Each end of the robot has a removable service panel, and it needs something to screw to. Heights are from the floor, widths from the robot's centreline.

The housing's wall is 2 mm sheet with an opening 939 wide and 302 high, centred at 713.5. The panel, 938 x 301 and also 2 mm, must lie flush in it. It takes twelve M4 screws: at 0, ±231 and ±462 along its top and bottom, 143.5 above and below the middle, and one at mid-height on each side, at ±462.

Below the opening, two M4 screws at ±298, height 537, pull the wall against tabs of the body's deck. Your part lies between them, and the tabs will be set to suit it. Behind the wall you may use ±500 across, as the corner lamps' lenses begin at ±501, and up to 895.

Fitters open the panel often and reach in with both hands. Two per robot, 120 a year.

The panel comes off often, so its threads should be in solid steel. I choose 4 mm S235: an M4 gets more than five turns, and no separate nuts are needed. The frame is a flat laser-cut plate, 970 x 355 mm, drilled and tapped, then spot welded behind the wall and coated with it, the twelve threads plugged so that the coat doesn't jam the screws.

It overlaps the wall by about 15 mm round the opening, for the spot welds, and leaves a ledge 17 mm wide inside it. The panel rests on that ledge, and as panel and wall are equally thick, it lies flush. The remaining window is 904 x 267 mm, enough for two hands.

The lower edge runs down to 525, so the same plate also fills the space between wall and deck tabs. Its two holes there are 6.6 mm for an M4, so they never decide where the housing sits.

The part in build123d (millimetres):

```python
"""Panel frame."""

from functools import cache
from build123d import *

BODY_X = 757
SKIN = 2
CLEAR = {3: 3.4, 4: 4.5, 5: 5.5, 6: 6.6, 8: 9, 10: 11, 12: 13.5}  # ISO 273 clearance holes
PANEL_W, PANEL_H, PANEL_Z, PANEL_EDGE, PANEL_FRAME_T = 938, 301, 713.5, 7, 4
PANEL_SCREWS = [((PANEL_W / 2 - PANEL_EDGE) * i / 2, PANEL_Z + (PANEL_H / 2 - PANEL_EDGE) * j)
                for i in range(-2, 3) for j in (-1, 0, 1) if j or abs(i) == 2]
END_SCREW_Y = 298
END_SCREW_HIGH = 537
SIGNS = (1, -1)


def across_x(x):
    """Sketch in y and z; extrudes toward +x."""
    return Plane.YZ.offset(x)


def span(u0, u1, v0, v1, r=0, mode=Mode.ADD):
    """A rectangle in the open sketch, by its edges."""
    with Locations(((u0 + u1) / 2, (v0 + v1) / 2)):
        if r:
            RectangleRounded(abs(u1 - u0), abs(v1 - v0), r, mode=mode)
        else:
            Rectangle(abs(u1 - u0), abs(v1 - v0), mode=mode)


def rounds(d, points, mode=Mode.SUBTRACT):
    """Round holes in the open sketch."""
    with Locations(*points):
        Circle(d / 2, mode=mode)


DECK_END = BODY_X - SKIN - PANEL_FRAME_T


@cache
def make_panel_frame():
    with BuildPart() as frame:
        with BuildSketch(across_x(DECK_END)):
            span(-PANEL_W / 2 - 16, PANEL_W / 2 + 16, END_SCREW_HIGH - 12, PANEL_Z + PANEL_H / 2 + 16, 5)
            with Locations((0, PANEL_Z)):
                RectangleRounded(PANEL_W - 34, PANEL_H - 34, 8, mode=Mode.SUBTRACT)
            rounds(4, PANEL_SCREWS)
            rounds(CLEAR[6], [(s * END_SCREW_Y, END_SCREW_HIGH) for s in SIGNS])
        extrude(amount=PANEL_FRAME_T)
    return frame.part


result = make_panel_frame()
```
